Please design the plug that couples a thin-walled robot module to a flexible spine. Datum: the centre of a 6.7 mm square window, on the wall's outer face; x across, y outward, z up. The wall is 0.1 mm thick and mustn't be glued.

Outside, the spine's end has a socket 6.8 mm square and 5 mm deep. Two upright 1.6 mm pins cross it at x ±1.7, y 2.75, and should pull it tight to the wall. The joint carries up to 50 N mm sideways.

Inside, the height is free from z −7.4 to 7.4. A battery cell's flat side stands at y −2.375, from z −7.4 to −0.4, and wants holding without hard edges. A 6.0 mm motor crosses along x at y −4.215, z 3.31, and mustn't be touched. The same piece serves every wall, 80 a year.

A plug that holds without glue and touches a pouch cell should be soft, so I cast it in PDMS silicone. A simple mould with two core pins and a side core is enough for 80 a year.

The boss is 7.0 mm square and 5 mm long, squeezed by 0.3 mm in the window and 0.2 mm in the socket, with a 0.3 mm chamfer to start it. Inside, a 13 mm square flange overlaps the window by 3.15 mm on every side, so a pull on the spine spreads over the wall.

The flange is 2.4 mm thick. Its back lies at y −2.5, which presses the cell by 0.125 mm. At that thickness it would run into the motor, so a 6.2 mm round relief crosses its back and leaves 1.0 mm of silicone there.

The pin holes are 1.4 mm, to grip the 1.6 mm pins. They sit at y 2.6, 0.15 mm nearer the wall than the pins' place in the spine, and that offset pulls the joint tight.

The part in FreeCAD (millimetres):

```python
"""Lock. y = 0 is the wall's outer face; the flange lies inside it."""

import FreeCAD as App
import Part
from FreeCAD import Vector

FILM = 0.1
BODY_L = 16.75
MOTOR_Y, MOTOR_Z = -4.16, -4.19
LOCK_DEPTH = 7.5  # of the lock's middle, under the top face of the module's roof
BOSS_W, BOSS_L, FLANGE_W = 7.0, 5.0, 13.0
FLANGE_T = 2.4  # this flange and that of the lock in the opposite wall pinch the cell, and keep it on the floor and off the motors
MOTOR_RELIEF_D = 6.2  # in the flange's back
SPINE_HOLE_D, SPINE_PIN_X, SPINE_PIN_Y = 1.4, 1.7, 2.6
SIDES = (-1, 1)
SPINE_PINS = [Vector(s * SPINE_PIN_X, SPINE_PIN_Y, 0) for s in SIDES]  # from a wall's outer face, y outward
MOTOR_RELIEF = Vector(0, -BODY_L / 2 - MOTOR_Y, LOCK_DEPTH + MOTOR_Z)  # the motors' axis, behind a front wall

flange = Part.makeBox(FLANGE_W, FLANGE_T, FLANGE_W, Vector(-FLANGE_W / 2, -FILM - FLANGE_T, -FLANGE_W / 2))
flange = flange.makeFillet(0.5, [e for e in flange.Edges if abs(e.Length - FLANGE_T) < 0.01])

boss = Part.makeBox(BOSS_W, BOSS_L + FILM, BOSS_W, Vector(-BOSS_W / 2, -FILM, -BOSS_W / 2))
boss = boss.makeChamfer(0.3, [e for e in boss.Edges if e.CenterOfMass.y > BOSS_L - 0.01])

lock = flange.fuse(boss).removeSplitter()
for pin in SPINE_PINS:
    lock = lock.cut(Part.makeCylinder(SPINE_HOLE_D / 2, BOSS_W, pin - Vector(0, 0, BOSS_W / 2)))
lock = lock.cut(Part.makeCylinder(MOTOR_RELIEF_D / 2, FLANGE_W, MOTOR_RELIEF - Vector(FLANGE_W / 2, 0, 0), Vector(1, 0, 0)))

result = lock
Part.show(result)
```
